The front and sides of a robot's upper body need a wall between a welded steel ledge, 650 mm above the ground, and a screwed roof whose underside is at 819 mm, with a flat ring to be welded inside the wall up to 817.4 mm as the seat of the roof's seal. Seen from above, with x from the middle and y from front to back, the roof's corners are at x ±135, y -520 and x ±345, y -225, and may be rounded; from there the sides run straight back to a separate rear wall. The flat front takes an M22 sonar at height 733 mm and a lamp with two M4 studs 90 mm apart at 775 mm; the left side takes two M22 buttons at height 720 mm, y 307 and 364. Rain and dust must stay out.

I make front and both sides from one strip of 1.5 mm DC01, so there is no seam at the nose, where water and knocks arrive. The only upright seams are two butt joints at y 418, on the straight sides, where they are easy to weld and grind flush.

The four corners are rolled, to 60 mm at the nose and 100 mm at the shoulders. The front keeps a flat about 208 mm wide, enough for lamp and sonar.

The wall stands from 650 to 818.5 mm. Its top edge rises 1.1 mm past the ring and shields the seal's edge, yet stays 0.5 mm below the roof, so the roof presses on its seal and not on the wall.

All openings are laser-cut in the flat: 22.3 mm for the M22 fittings, 4.5 mm for the lamp's studs and 9 mm for its lead.

The part in CadQuery (millimetres):

```python
"""Upper nose wall."""

import cadquery as cq

SIDES = (1, -1)  # left, right
SKIN = 1.5
SHEET = 3
CLEAR = {3: 3.4, 4: 4.5, 5: 5.5, 6: 6.6, 8: 9, 10: 11}  # clearance holes, ISO 273
LOWER_Z = 650
REAR_R = 40
UPPER_X, UPPER_REAR, ROOF_Z = 345, 478, 822
NOSE_X, NOSE_Y, NOSE_R, SHOULDER_Y, SHOULDER_R = 135, -520, 60, -225, 100
SEAM = 60  # the walls' butt seams lie this far from the rear face
WALL_TOP_Z = ROOF_Z - SHEET - 0.5
SONAR_Z = 733
LAMP_Z = 775
LAMP_STUDS = 90
BUTTON_YS, BUTTON_Z, BUTTON_HOLE = (307, 364), 720, 22.3  # stop and reset; IEC 60947-5-1 panel hole

half = [(NOSE_X, NOSE_Y), (UPPER_X, SHOULDER_Y), (UPPER_X, UPPER_REAR)]
tier = (
    cq.Workplane("XY", origin=(0, 0, LOWER_Z))
    .polyline(half + [(-x, y) for x, y in reversed(half)])
    .close()
    .extrude(WALL_TOP_Z - LOWER_Z)
)
tier = tier.edges("|Z").edges(">>Y[1]").fillet(SHOULDER_R)
tier = tier.edges("|Z").edges("<Y").fillet(NOSE_R)
tier = tier.edges("|Z").edges(">Y").fillet(REAR_R)

# the tier's wall ahead of its seams
behind = cq.Workplane("XY", origin=(0, UPPER_REAR - SEAM, LOWER_Z - 1)).box(
    2 * UPPER_X + 2, SEAM + 1, WALL_TOP_Z - LOWER_Z + 2, centered=(True, False, False)
)
nose = tier.faces("|Z").shell(-SKIN).cut(behind)

front_holes = (
    cq.Workplane("XZ", origin=(0, NOSE_Y, 0))
    .pushPoints([(0, SONAR_Z)])
    .circle(BUTTON_HOLE / 2)
    .pushPoints([(s * LAMP_STUDS / 2, LAMP_Z) for s in SIDES])
    .circle(CLEAR[4] / 2)
    .pushPoints([(0, LAMP_Z)])
    .circle(9 / 2)
    .extrude(-SKIN)
)
button_holes = (
    cq.Workplane("YZ")
    .pushPoints([(y, BUTTON_Z) for y in BUTTON_YS])
    .circle(BUTTON_HOLE / 2)
    .extrude(UPPER_X)
)

result = nose.cut(front_holes).cut(button_holes)
```
